Users of a robot run their own hoses past its elbow and need a fixing point there that stands clear of the turning forearm and takes a pull of 100 N. The only attachment is one M8 thread in a vertical machined face, which is the datum. The forearm's axis runs at right angles to that face, 63 mm above the thread and 138 mm to its side, and round it a fixed rim of 122 mm radius reaches 22 mm ahead of the face; from 26 to 52 mm ahead a rim of 120 mm radius turns, followed by a lug that sweeps 127 mm. A hose clip with an M8 screw has to fit on, the workshop air is dusty, and 800 are needed a year.

One screw and a clip held out in front of it suggest a U. Flat bar of 25 x 5 mm is bent twice: a short leg lies on the face, the bend hangs 34 mm below the screw, and the outer leg rises in front to 50 mm above it. Overall it stands 44 mm out, 8 mm short of the sweeping lug, and its nearest corner passes about 6 mm outside the rim.

The outer leg would block the fixing screw, so it has a 15 mm eye in line with it for the screw and its key. The clip's 9 mm hole is 36 mm above that. The legs stand 34 mm apart, so hoses can also lie in the U.

The eye is the weakest section, with 10 mm of width left. A pull of 100 N at the clip bends it with 3.6 N·m, or 86 MPa, well within S235. Inner bends of 5 mm, one thickness, avoid cracks. The holes are drilled in a jig.

The model, in build123d:

```python
"""Dress bracket. A U for a user's dress pack; its screw is the origin, and the eye in front of it lets the key through.
It is drawn lying on its back: x points up the vertical face, and z, here called UP, straight out from it."""

import math
from dataclasses import dataclass
from build123d import *

UP = (0, 0, 1)
DOWN = (0, 0, -1)
REAR = (1, 0, 0)
FAR = (0, 1, 0)


def facing(at, way, x=None):
    """A place whose z points along way."""
    return Plane(at, x_dir=x or (REAR if abs(way[0]) < 0.9 else FAR), z_dir=way).location


WORLD = Location()
DRESS_THICK = 5
CLEAR = {3: 3.4, 4: 4.5, 5: 5.5, 6: 6.6, 8: 9, 10: 11, 12: 13.5, 16: 17.5}
SINK = {5: 10, 6: 11, 8: 15, 10: 18, 12: 20, 16: 26}  # DIN 974 counterbores
EAR_BRACKET = (25, 44, 34, 18, 50)  # wide, forward, below and above its screw, and its upright


def outline(*corners):
    """A flat face through corners (x, y), or (x, y, radius) where they are rounded; a negative radius is a chamfer."""
    return joined(corner_runs(corners))


def corner_runs(corners):
    """Each corner as one point, or as the three points of its arc."""
    runs = []
    for k, corner in enumerate(corners):
        at = Vector(*corner[:2])
        if len(corner) < 3 or not corner[2]:
            runs.append([at])
            continue
        back, on = ((Vector(*corners[i % len(corners)][:2]) - at).normalized() for i in (k - 1, k + 1))
        if corner[2] < 0:
            runs += [[at - back * corner[2]], [at - on * corner[2]]]
            continue
        half = math.acos(back.dot(on)) / 2
        cut = corner[2] / math.tan(half)
        runs.append([at + back * cut, at + (back + on).normalized() * (corner[2] / math.sin(half) - corner[2]), at + on * cut])
    return runs


def joined(runs):
    edges = []
    for run, after in zip(runs, runs[1:] + runs[:1]):
        if len(run) == 3:
            edges.append(Edge.make_three_point_arc(*run))
        if (after[0] - run[-1]).length > 1e-6:
            edges.append(Edge.make_line(run[-1], after[0]))
    face = Face(Wire(edges))
    return face if face.normal_at().Z > 0 else -face


def profile(*corners):
    """Half a section about z, through corners (r, z)."""
    return Plane.XZ * outline(*corners)


def turned(*corners, angle=360):
    return Solid.revolve(profile(*corners), angle, Axis.Z)


POINT = math.tan(math.radians(20))  # a 140 degree drill's point, to its radius


@dataclass
class Holes:
    """Drilled holes from points on a face; tapped ones (with a pitch) and reamed ones are drilled deeper. sink: a counterbore's diameter and depth."""
    name: str
    up: tuple
    spots: list
    d: float
    deep: float
    pitch: float = 0.0
    sink: tuple = ()
    ream: bool = False
    above: float = 0.5
    jig: bool = False

    @property
    def drill(self):
        return round(self.d - self.pitch - 0.2 * self.ream, 1) if self.pitch or self.ream else self.d

    @property
    def drilled(self):
        return self.deep + 2 * self.pitch + 2 * (self.ream and not self.jig)

    def solids(self):
        r, core = self.d / 2, self.drill / 2
        top = [(self.sink[0] / 2, self.above), (self.sink[0] / 2, -self.sink[1]), (r, -self.sink[1])] if self.sink else [(r, self.above)]
        end = [(core, -z) for z in sorted({self.deep, self.drilled})] if core < r else []
        hole = turned((0, self.above), *top, (r, -self.deep), *end, (0, -self.drilled - core * (0.6 if self.jig else POINT)))
        return [facing(p, self.up) * hole for p in self.spots]

    def heads(self, frame=WORLD, lift=0.0):
        """Where the screws' heads bear."""
        return [frame * facing(p, self.up) * Pos(0, 0, lift - (self.sink[1] if self.sink else 0)) for p in self.spots]


def machine(cuts):
    """Takes the features off the part that is being built: faces and seats first, then the holes."""
    for drilled in (False, True):
        if tools := [solid for cut in cuts if isinstance(cut, Holes) == drilled for solid in cut.solids()]:
            add(tools, mode=Mode.SUBTRACT, clean=False)


DRESS_HOLES = [
    Holes("screw's hole", DOWN, [(0, 0, 0)], CLEAR[8], DRESS_THICK + 1, jig=True),
    Holes("eye", UP, [(0, 0, EAR_BRACKET[1])], SINK[8], DRESS_THICK + 1, jig=True),
    Holes("hole for a clip", UP, [(EAR_BRACKET[4] - 14, 0, EAR_BRACKET[1])], CLEAR[8], DRESS_THICK + 1, jig=True),
]

wide, deep, below, above, upright, t = *EAR_BRACKET, DRESS_THICK
with BuildPart() as bracket:
    inner = [(above, t), (t - below, t, t), (t - below, deep - t, t), (upright, deep - t)]
    extrude(Plane.XZ * outline((above, 0), *inner, (upright, deep), (-below, deep, 2 * t), (-below, 0, 2 * t)), wide / 2, both=True)
    machine(DRESS_HOLES)

result = bracket.part
```
